Three copper conductors in a busbar must be fixed to each other before an outer housing is moulded round them. Design the piece that fixes them, 100,000 a year. The datum is the centre of the middle conductor's spine.

- Spines: 115 × 8.3 × 1.21 mm, lying flat at heights +2.1, 0 and -2.1, centred at -13.5, 0 and +13.5 along the row.
- Each has three 5 mm necks in front at 54 mm pitch, flat to 6.65 forward, and two 3 mm ears behind, 27 mm either side of its centre, ending 5.75 back. Tool steel must grip 0.7 mm of both.
- 690 V between spines: 10 mm along any surface between bare copper, since the housing may not fuse to this piece.
- The housing's cavity has its floor at -4.5, its roof at +5.3 and its back wall 6.6 behind. Melt must not shift the piece. At 27 mm either side of centre, a bevel falls from 3.75 forward at the roof to 7.45 forward at +0.1.

Plastic moulded round the copper gives solid insulation without air paths, so this is an insert moulding in PA6-GF30 V0. The body is 143.7 × 10 × 7.2 mm. That makes four layers of about 0.89 mm above, between and below the spines, so the melt loads both faces of each spine alike.

Necks of neighbouring phases are 8.5 mm apart, short of the 10 required. A sleeve 0.9 mm long with 0.85 mm walls round each neck makes the surface path 10.3 mm.

At the ends one or two spines are missing and the plastic would be thick. Three stepped grooves core each end and run out of it.

Five feet reach the cavity's floor. Three stops above leave 0.25 mm to the roof, and three behind leave about 0.35 mm to the back wall, so the piece can hardly move. Its front upper edge is cut back 0.8 mm under the two bevels to leave room for the housing's skin. That leaves about 0.55 mm of plastic at the top spine's edge, to be watched on first samples.

CAD program (CadQuery, mm):

```python
"""Carrier."""

import cadquery as cq

TAP_PITCH, POLE_PITCH = 54, 13.5
TAPS = (-TAP_PITCH, 0, TAP_PITCH)
PHASES = (-1, 0, 1)
NECK_W = 5
HEIGHT = 9.8
NOTCHES = (-TAP_PITCH / 2, TAP_PITCH / 2)
NOTCH_W = 9.4
BEVEL_TOP, BEVEL_FOOT, BEVEL_Z = 10.5, 14.2, 4.6
CORNER_R = 0.6
EDGE_R = 0.5
DRAFT = 1
COPPER, COPPER_R = 1.21, 0.7  # stock strip; radius of the outline's corners
SPINE_W, SPINE_L = 8.3, 115  # 10 mm2
LEVEL_PITCH = 2.1  # 0.89 of seamless resin between phases
EAR_W, EAR_L = 3, 1.6  # the carrier's mould clamps each spine by these and by its necks
EARS = (-TAP_PITCH / 2, TAP_PITCH / 2)
CRANK_AT = 10.8
CARRIER_H, CARRIER_Z, CARRIER_WALL, CARRIER_DRAFT = 7.2, 4.5, 0.85, 0.5  # CARRIER_Z: its middle plane
SLEEVE_W, SLEEVE_L = NECK_W + 2 * CARRIER_WALL, 0.9  # round each neck
GROOVE_W, GROOVE_PITCH, GROOVES = 1.3, 2.8, 3  # core the ends, where spines are missing
BRIDGE_CUT = 0.8  # off its edge, under the housing's bevels
PAD_L, PAD_W, PAD_DRAFT = 5, 1.4, 5  # feet below, stops above and behind
STOP_GAP, CREST_CUT, BACK_STOP = 0.25, 0.3, 2.15  # the housing just closes over the stops, 10 or more from bare copper
CARRIER_L = SPINE_L + 2 * POLE_PITCH + 2 * CARRIER_WALL
CARRIER_D = SPINE_W + 2 * CARRIER_WALL
SIDES = (-1, 1)


def conductor():
    """A spine with two ears, and three necks up to their cranks; the origin is the middle of the spine."""
    spine = cq.Workplane("XY").box(SPINE_L, SPINE_W, COPPER)
    ears = (
        cq.Workplane("XY")
        .pushPoints([(x, SPINE_W / 2) for x in EARS])
        .box(EAR_W, 2 * EAR_L, COPPER)
    )
    necks = (
        cq.Workplane("XY")
        .pushPoints([(tap, -SPINE_W / 2) for tap in TAPS])
        .box(NECK_W, 2 * (CRANK_AT - SPINE_W), COPPER)
    )
    return (
        spine.union(ears)
        .union(necks)
        .edges("|Z and (not (<X or >X or <Y or >Y))")
        .fillet(COPPER_R)
    )


# The first shot, round all three spines; the origin is the middle of L2's spine
half_h, half_d = CARRIER_H / 2, CARRIER_D / 2
pad_y = half_d - CARRIER_WALL
outline = cq.Sketch().rect(CARRIER_L, CARRIER_D).vertices().fillet(CORNER_R).reset()
carrier = (
    cq.Workplane("XY")
    .placeSketch(outline)
    .extrude(half_h, both=True, taper=CARRIER_DRAFT)
    .faces("<Z or >Z")
    .edges()
    .fillet(EDGE_R)
)
sleeves = (
    cq.Workplane("XZ", origin=(0, -SPINE_W / 2, 0))
    .pushPoints([(tap + phase * POLE_PITCH, -phase * LEVEL_PITCH) for tap in TAPS for phase in PHASES])
    .rect(SLEEVE_W, COPPER + 2 * CARRIER_WALL)
    .extrude(CARRIER_WALL + SLEEVE_L)
    .edges("|Y")
    .fillet(EDGE_R)
)
carrier = carrier.union(sleeves)

# Stepped grooves run out at the ends, from above on the right and from below on the left
for side in SIDES:
    for missing, depth in (1, LEVEL_PITCH), (2, half_h):
        grooves = (
            cq.Workplane("XY", origin=(side * (CARRIER_L / 2 + missing * POLE_PITCH), 0, side * half_h))
            .rarray(GROOVE_PITCH, GROOVE_PITCH, 1, GROOVES)
            .slot2D(2 * len(PHASES) * POLE_PITCH, GROOVE_W)
            .extrude(-side * depth, taper=DRAFT)
        )
        carrier = carrier.cut(grooves)

for x in NOTCHES:
    bevel = (
        cq.Workplane("YZ", origin=(x, -half_d, half_h))
        .polyline([(0, 0), (0, -BRIDGE_CUT * (HEIGHT - BEVEL_Z) / (BEVEL_FOOT - BEVEL_TOP)), (BRIDGE_CUT, 0)])
        .close()
        .extrude(NOTCH_W / 2 + CARRIER_WALL, both=True)
    )
    carrier = carrier.cut(bevel)

# In the housing's mould it stands on five feet, and stops keep it from the roof and the back wall
rear = [(tap, pad_y) for tap in TAPS]
for side, reach, spots in (-1, CARRIER_Z, rear + [(x, -pad_y) for x in NOTCHES]), (1, HEIGHT - CARRIER_Z - STOP_GAP, rear):
    pads = (
        cq.Workplane("XY", origin=(0, 0, side * (half_h - EDGE_R)))
        .pushPoints(spots)
        .slot2D(PAD_L, PAD_W)
        .extrude(side * (reach - half_h + EDGE_R), taper=PAD_DRAFT)
    )
    carrier = carrier.union(pads)
carrier = carrier.faces(">Z").edges().chamfer(CREST_CUT)
back_stops = (
    cq.Workplane("XZ", origin=(0, SPINE_W / 2, 0))
    .pushPoints([(tap, 0) for tap in TAPS])
    .slot2D(PAD_L, PAD_W)
    .extrude(-BACK_STOP, taper=PAD_DRAFT)
)
carrier = carrier.union(back_stops)

for phase in PHASES:
    carrier = carrier.cut(conductor().translate((phase * POLE_PITCH, 0, -phase * LEVEL_PITCH)))

result = carrier
```
